A drone's tail panel is a thin bonded box: two 1 mm plastic skins over three ribs, plywood at the ends and aluminium between. Its rear is open ahead of the moving control surface. This part closes it.
- The panel is 364 mm long. The 6 mm ribs stand at both ends and 23 mm from the middle.
- The ribs end 12.95 mm ahead of the hinge line. The skins are 15.2 mm apart inside at 9.8 mm ahead of it and open slightly forwards.
- The control surface has a round nose of 7.8 mm radius about the hinge line and must never touch.
- Normal load on the panel: 80 N.
- Outdoor use, bonded for life, 120 a year.

Between the rib ends and the surface's nose there is 5.15 mm. A 3 mm web with a 0.15 mm glue line and a 0.1 mm coat on its rear face leaves 1.9 mm of running clearance, enough for paint and a slightly bowed panel.

Strength does not ask for more. If the web alone carried the panel's shear, 40 N at each end over 14.9 × 3 mm would be about 0.9 MPa.

It is plywood, like the end ribs. Left bare it would not last outdoors, because rain reaches its rear face through the gap ahead of the control surface. So it is exterior-glued plywood, bonding class 3 to EN 314-2, with that face sealed by a thin coat of epoxy, about 0.1 mm. The coat is brushed on after the web is bonded in, so that its edges are bare for the glue, and before the surface is hung. Epoxy suits every joint, and a laser cuts it as a plain strip, 364 × 14.9 mm. The height is taken at the rear face, where the skins are closest, less a glue line on each side. The edges stay square: the skins open so little over 3 mm that glue fills the difference.

The model, in build123d:

```python
"""Tail web, about its own middle: x aft, y along the panel, z across the gap between the skins. The hinge line lies at x = 11.3."""

import math
from build123d import *

BOND = 0.15  # glue line
EDGE = 1.35
WEB_T = 3  # exterior-glued plywood; the epoxy coat on its rear face, 0.1, is not drawn
TAIL_C = 222
TAIL_FOIL, TAIL_SKIN, TAIL_EDGE = (0.12, 0), 1, 1.15
TAIL_S = (72, 436)  # where the skins begin and end along the panel; only the difference counts here
RUDDER_C, RUDDER_R = 54, 7.8


def foil(chord, shape, side, inset=0, edge=EDGE, end=1.0):
    """Points (x, z) along the upper (side 1) or lower surface of a four-digit section, from the nose to end x chord."""
    thick, camber = shape

    def point(u):
        t = u * u
        half = 5 * thick * (0.2969 * u - 0.126 * t - 0.3516 * t ** 2 + 0.2843 * t ** 3 - 0.1036 * t ** 4)
        line = camber * (1 - ((t - 0.4) / (0.4 if t < 0.4 else 0.6)) ** 2)
        return chord * t, chord * (line + side * half) + side * edge * t

    points = [(inset, 0)]
    for k in range(1, 21):
        u = math.sqrt(end) * k / 20
        (x, z), (x1, z1) = point(u), point(u + 1e-5)
        run = math.hypot(x1 - x, z1 - z)
        points.append((x + side * inset * (z1 - z) / run * (k < 20), z - side * inset * (x1 - x) / run))
    return points


def foil_height(chord, shape, side, x, edge=EDGE):
    return foil(chord, shape, side, 0, edge, x / chord)[-1][1]


RUDDER_X = TAIL_C - RUDDER_C
TAIL_L = TAIL_S[1] - TAIL_S[0]
TAIL_WEB_X = RUDDER_X - RUDDER_R - 2 - WEB_T

with BuildPart() as web:
    with BuildSketch(Plane.YZ):
        Rectangle(TAIL_L, round(2 * (foil_height(TAIL_C, TAIL_FOIL, 1, TAIL_WEB_X + WEB_T, TAIL_EDGE) - TAIL_SKIN - BOND), 1))
    extrude(amount=WEB_T / 2, both=True)

result = web.part
```
